The washing heads of a robot swing on cross shafts, each carried in the two side walls of a sheet-metal chassis, and this part is the bearing in each wall: 600 a year. The wall is 2.5 mm thick with a reamed 25 mm hole, the shaft is stainless, ground to 19.95 mm, and ends 2 mm outside the wall. Inside, a lift arm on the shaft has its face 10 mm in from the wall's outer surface, and the bearing must also keep the arms from drifting sideways. It takes 300 N across the shaft, swings slowly through 13 degrees, and gets water and detergent but no grease.

A 2.5 mm wall is too narrow to bear on, so the bush has to bring its own length. Its 30 mm flange lies inside the wall and is 7.3 mm thick; with the part in the hole and 2 mm outside, the shaft gets 11.8 mm. That makes 300 / (20 x 11.8) = 1.3 MPa, easy for dry acetal.

The same flange ends 0.2 mm short of the lift arm, so the two bushes hold the arms sideways without separate washers.

The body is 25.06 mm and is pressed into the hole. The bore is turned to 20.16, so that the shaft still turns freely after the press fit has closed it a little. A chamfer leads it in, and one chucking from rod makes all of it but the parted face.

CAD program (CadQuery, mm):

```python
"""Lift bush."""

import cadquery as cq

SADDLE_X = 185
PAN_HALF = 205
PAN_T = 2.5
LIFT_SHAFT_D = 20
LIFT_ARM_W = 20
LIFT_BUSH_D = 25

inside, bore, r = SADDLE_X + LIFT_ARM_W / 2 + 0.2 - PAN_HALF, LIFT_SHAFT_D / 2 + 0.08, LIFT_BUSH_D / 2 + 0.03

result = (
    cq.Workplane("XZ")
    .polyline([(bore, inside), (15, inside), (15, -PAN_T), (r, -PAN_T), (r, 1.5), (r - 0.5, 2), (bore, 2)])
    .close()
    .revolve(360, (0, 0, 0), (0, 1, 0))
)
```
